The last gear of a steering servo turns the arm. Heights are from its lower end.

- Bearings: bore 4 at 0 to 4, bore 6 at 14 to 17.5. The upper one, its seal (0.8 cord, just above) and the cover lift off by hand.
- Driven at 3.3:1 by a 10-tooth pinion, module 0.5, 20°, shift +0.4, centre distance 10.75, teeth from 6.9 to 11.6.
- Side walls 8.8 from the axis.
- On the pinion's side, other wheels pass 2.92 from the axis at 4.3 to 5.3, and 3.51 at 11.6 to 13.8.
- Arm: 25-tooth spline, Ø5.9, within 19.1 to 23.1; M3 screw.
- Sensor blade, 1.76 over its ribs, enters 1.4 from below; at neutral it lies in line with the pinion.
- Travel ±90°; neutral faces away from the pinion. Stop blocks at heights 4.1 to 6.4, outside radius 5.6, face a 2 mm wide stop at ±95°.
- Stall 4.31 N m, plus 216 N sideways at mid-spline.
- 1,500 a year.

Stall puts 4,310 / 8.25 = 522 N on the teeth, so the gear is 16MnCr5, turned, hobbed, case-hardened and ground. The spline is rolled, as a hob would run on into the seal's seat. The ratio gives 33 teeth. A shift of -0.4 matches the pinion and keeps the tips at 17.1 mm, 0.25 mm from each wall. The face is 4.5 mm. If one tooth takes all of stall at its tip, 510 N bend its 0.9 mm thick root at a lever of 0.9 mm: 510 × 0.9 × 6 / (4.5 × 0.9²) = about 760 MPa. That is the gear's highest bending stress, and case-hardened teeth bear it.

The hubs are as thick as the passing wheels allow: 5.4 mm below the teeth and 6.6 mm above. The stop is a lug under the teeth that points away from the pinion at neutral. It ends at a radius of 7.35 mm, inside the tooth roots at 7.43, so the hob passes it.

The shaft's weakest section is the run-out below the spline, Ø5.25 around the M3 thread. It sees about 170 MPa of shear at stall. Its round bottom spares it a notch, and its slope leads the shaft seal on. A 1.6 mm slot across the lower end squeezes the sensor blade's ribs.

At stall the upper bearing takes 290 N from the teeth and up to 216 × 19.1 / 13.75 = 300 N from the arm. Together these 590 N exceed its static rating of 440 N by a third. That is a static safety of 0.75: handbooks allow 0.5 for smooth loads where quiet running does not matter, but a knock on the arm at stall can dent the races. The steering linkage therefore needs a servo saver that yields just above stall.

The model, in FreeCAD:

```python
"""Output gear, with its lower end at z = 0.

BODY_H and the heights from DECK to LOWER_BEARING_Z count from the case's underside; less LOWER_BEARING_Z, they are the gear's own.
"""

import FreeCAD as App
import Part
from FreeCAD import Vector
from math import acos, cos, degrees, radians, sin, sqrt, tan


class Teeth:
    def __init__(self, module, count, shift, angle, backlash):
        self.module, self.count, self.shift, self.angle, self.backlash = module, count, shift, angle, backlash


class Bearing:
    def __init__(self, bore, width):
        self.bore, self.width = bore, width


BODY_H = 37.5
BOSS_H = 1
OUTPUT_TEETH = Teeth(0.5, 33, -0.4, 20, 0.02)
WHEEL1_T, WHEEL2_T, WHEEL3_T, OUTPUT_T = 1, 1.2, 2.2, 4.5  # face widths
GAP, END_PLAY = 0.2, 0.1  # between wheels, and along the gear's axis
PRESS = 0.02
EDGE = 0.1
LEAD_IN = 0.3
DECK = 23.5
WHEEL1_Z = DECK + GAP
WHEEL2_Z = WHEEL1_Z + WHEEL1_T + GAP
OUTPUT_Z = WHEEL2_Z + WHEEL2_T + GAP
WHEEL3_Z = OUTPUT_Z + OUTPUT_T + GAP
TRAIN_TOP = WHEEL3_Z + WHEEL3_T
UPPER_BEARING = Bearing(6, 3.5)  # 618/6, static rating 440 N; 290 N from the teeth at stall
LOWER_BEARING = Bearing(4, 4)  # 694ZZ, static rating 350 N; 270 N from the teeth at stall
JOURNAL_D, SPIGOT_D = (bearing.bore - PRESS / 2 for bearing in (UPPER_BEARING, LOWER_BEARING))  # g6: cover and gear lift off by hand
UPPER_BEARING_Z = TRAIN_TOP + GAP
LOWER_BEARING_Z = DECK - END_PLAY - LOWER_BEARING.width
TEETH_Z = OUTPUT_Z - LOWER_BEARING_Z
HUB_TOP = UPPER_BEARING_Z - END_PLAY - LOWER_BEARING_Z  # the case screws never squeeze the bearings
SPLINE_TEETH, SPLINE_D, SPLINE_ROOT, SPLINE_L = 25, 5.9, 5.3, 4  # standard 25T servo spline
SPLINE_LAND, SPLINE_CHAMFER = 0.2, 0.2  # share of a pitch that is flat at tip and root; edge
OUTPUT_L = BODY_H + BOSS_H + SPLINE_L - LOWER_BEARING_Z
RUN_OUT_D, RUN_OUT_R, RUN_OUT_SLOPE = 5.25, 0.5, 30  # round-bottomed run-out of the spline; its slope leads the shaft ring on
RUN_OUT_Z = OUTPUT_L - SPLINE_L + EDGE
ARM_THREAD, ARM_TAP_DRILL, ARM_SINK = 3, 2.5, 3.8  # M3 for the arm's screw
ARM_THREAD_L, ARM_HOLE_L = 6, 7.5
HUB_D, HUB_FILLET, LOWER_HUB_D = 6.6, 0.5, 5.4
LUG_W, LUG_R, LUG_BLEND = 2, 7.35, 3.1  # the stop lug under the gear lies inside the teeth's roots
LUG_H = OUTPUT_Z - DECK - GAP
BLADE_T, BLADE_L = 1.6, 1.4  # the coupling's blade, in a slot across the gear's lower end
AXIS = (Vector(0, 0, 0), Vector(0, 0, 1))


def at(z):
    return Vector(0, 0, z)


def lug_outline():
    """The stop lug along +x, blended into the lower hub and GAP too long at its end."""
    hub, half, reach = LOWER_HUB_D / 2, LUG_W / 2, LUG_R + GAP
    y = half + LUG_BLEND
    centre = Vector(sqrt((hub + LUG_BLEND) ** 2 - y ** 2), y, 0)
    touch = centre * (hub / (hub + LUG_BLEND))
    foot = Vector(centre.x, half, 0)
    middle = centre + ((touch - centre) + (foot - centre)).normalize() * LUG_BLEND
    tip = Vector(sqrt(reach ** 2 - half ** 2), half, 0)
    touch2, middle2, foot2, tip2 = (Vector(p.x, -p.y, 0) for p in (touch, middle, foot, tip))
    outline = [
        Part.LineSegment(Vector(0, 0, 0), touch2),
        Part.Arc(touch2, middle2, foot2),
        Part.LineSegment(foot2, tip2),
        Part.Arc(tip2, Vector(reach, 0, 0), tip),
        Part.LineSegment(tip, foot),
        Part.Arc(foot, middle, touch),
        Part.LineSegment(touch, Vector(0, 0, 0)),
    ]
    return Part.Face(Part.Wire([curve.toShape() for curve in outline]))


def tip_radius(teeth):
    return teeth.module * (teeth.count / 2 + 1 + teeth.shift)


def root_radius(teeth):
    return teeth.module * (teeth.count / 2 - 1.25 + teeth.shift)


def half_tooth(teeth, radius):
    """Half the angle that an involute tooth fills at that radius."""
    pressure, pitch = radians(teeth.angle), teeth.module * teeth.count / 2
    thick = teeth.module * (radians(90) + 2 * teeth.shift * tan(pressure)) - teeth.backlash
    there = acos(min(1, pitch * cos(pressure) / radius))
    return degrees(thick / (2 * pitch) + tan(pressure) - pressure - tan(there) + there)


def polar(radius, angle):
    return Vector(radius * cos(radians(angle)), radius * sin(radians(angle)), 0)


def flank(points):
    curve = Part.BSplineCurve()
    curve.interpolate(points)
    return curve.toShape()


def tooth_gaps(teeth):
    """All the gaps of a gear whose first tooth points along +x: involute flanks on a round root."""
    root, rim, middle = root_radius(teeth), tip_radius(teeth) + 0.02, 180 / teeth.count
    start = max(root + teeth.module / 4, teeth.module * teeth.count / 2 * cos(radians(teeth.angle)))
    radii = [start + (rim - start) * (k / 4) ** 1.5 for k in range(5)]
    left, right = ([polar(r, middle + side * (middle - half_tooth(teeth, r))) for r in radii] for side in (1, -1))
    gap = Part.Face(Part.Wire([
        flank(right),
        Part.Arc(right[-1], polar(rim, middle), left[-1]).toShape(),
        flank(left[::-1]),
        Part.Arc(left[0], polar(root, middle), right[0]).toShape(),
    ]))
    return Part.makeCompound([gap.rotated(*AXIS, k * 360 / teeth.count) for k in range(teeth.count)])


def serration_corners():
    """Corners of the output spline, whose first tooth points along -x."""
    pitch = 360 / SPLINE_TEETH
    land, tip, root = SPLINE_LAND * pitch / 2, SPLINE_D / 2, SPLINE_ROOT / 2
    tooth = [(root, land - pitch / 2), (tip, -land), (tip, land), (root, pitch / 2 - land)]
    return [polar(r, 180 + k * pitch + a) for k in range(SPLINE_TEETH) for r, a in tooth]


def seat(d, depth, lead):
    """A flat-bottomed hole with a lead-in, going down from z = 0."""
    return section([(0, 0), (d / 2 + lead, 0), (d / 2, -lead), (d / 2, -depth), (0, -depth)]).revolve(*AXIS, 360)


def section(points):
    """Half section (radius, height) of a turned piece, to be revolved about z."""
    return Part.Face(Part.makePolygon([Vector(r, 0, z) for r, z in points + points[:1]]))


def broken(points):
    """The same section with a chamfer at each corner (radius, height, size) that gives one."""
    out = []
    for before, corner, after in zip(points[-1:] + points, points, points[1:] + points[:1]):
        here = Vector(corner[0], corner[1], 0)
        spots = [here]
        if len(corner) > 2:
            spots = [here + (Vector(other[0], other[1], 0) - here).normalize() * corner[2] for other in (before, after)]
        out += [(spot.x, spot.y) for spot in spots]
    return out


def run_out_section():
    """The groove between journal and spline, as a section to be revolved about z."""
    centre, slope = RUN_OUT_D / 2 + RUN_OUT_R, radians(RUN_OUT_SLOPE)
    foot_r, foot_z = centre - RUN_OUT_R * cos(slope), RUN_OUT_Z - RUN_OUT_R * sin(slope)
    top = Vector(centre, 0, RUN_OUT_Z + RUN_OUT_R)
    foot = Vector(foot_r, 0, foot_z)
    lines = Part.makePolygon([top, Vector(centre, 0, foot_z - (centre - foot_r) / tan(slope)), foot])
    arc = Part.Arc(foot, Vector(RUN_OUT_D / 2, 0, RUN_OUT_Z), top).toShape()
    return Part.Face(Part.Wire(lines.Edges + [arc]))


def edges_at(shape, z, reach):
    """The edges that lie at height z and stay within reach along x."""
    return [e for e in shape.Edges
            if e.BoundBox.ZMin > z - EDGE / 2 and e.BoundBox.ZMax < z + EDGE / 2 and e.BoundBox.XMax < reach]


rim, journal, spigot, spline = tip_radius(OUTPUT_TEETH), JOURNAL_D / 2, SPIGOT_D / 2, SPLINE_D / 2
top, edge = TEETH_Z + OUTPUT_T, SPLINE_CHAMFER
gear = section(broken([
    (0, 0), (spigot, 0, LEAD_IN), (spigot, LOWER_BEARING.width), (LOWER_HUB_D / 2, LOWER_BEARING.width), (LOWER_HUB_D / 2, TEETH_Z),
    (rim, TEETH_Z, edge), (rim, top, edge), (HUB_D / 2, top), (HUB_D / 2, HUB_TOP), (journal, HUB_TOP),
    (journal, RUN_OUT_Z), (spline, RUN_OUT_Z), (spline, OUTPUT_L, edge), (0, OUTPUT_L)])).revolve(*AXIS, 360)
gear = gear.makeFillet(HUB_FILLET, edges_at(gear, top, HUB_D / 2 + EDGE))
gear = gear.cut(run_out_section().revolve(*AXIS, 360))
# the seam of the turned faces goes where lug, slot, tooth gap and spline gap swallow it
gear = gear.rotated(*AXIS, 360 / SPLINE_TEETH)

# the stop lug with a root radius along its flanks and round the hub, and the slot for the sensor coupling
lug = lug_outline().extrude(at(-LUG_H)).translated(at(TEETH_Z))
gear = gear.fuse(lug).removeSplitter()
gear = gear.makeFillet(HUB_FILLET, edges_at(gear, TEETH_Z, LUG_R + 2 * GAP))
ring = Part.makeCylinder(rim, LUG_H, at(TEETH_Z - LUG_H)).cut(Part.makeCylinder(LUG_R, LUG_H, at(TEETH_Z - LUG_H)))
gear = gear.cut(ring.rotated(*AXIS, 180)).removeSplitter()
gear = gear.cut(Part.makeBox(LOWER_HUB_D, BLADE_T, BLADE_L + END_PLAY, Vector(-LOWER_HUB_D / 2, -BLADE_T / 2, 0)))

# teeth, spline and the thread for the arm's screw
gear = gear.cut(tooth_gaps(OUTPUT_TEETH).translated(at(TEETH_Z)).extrude(at(OUTPUT_T)))
corners = serration_corners()
serration = Part.Face(Part.makePolygon(corners + corners[:1])).extrude(at(SPLINE_L)).translated(at(RUN_OUT_Z))
gear = gear.cut(Part.makeCylinder(HUB_D / 2, SPLINE_L, at(RUN_OUT_Z)).cut(serration))
gear = gear.cut(seat(ARM_THREAD, ARM_THREAD_L, (ARM_SINK - ARM_THREAD) / 2).translated(at(OUTPUT_L)))
gear = gear.cut(Part.makeCylinder(ARM_TAP_DRILL / 2, ARM_HOLE_L, at(OUTPUT_L - ARM_HOLE_L)))

result = gear
Part.show(result)
```
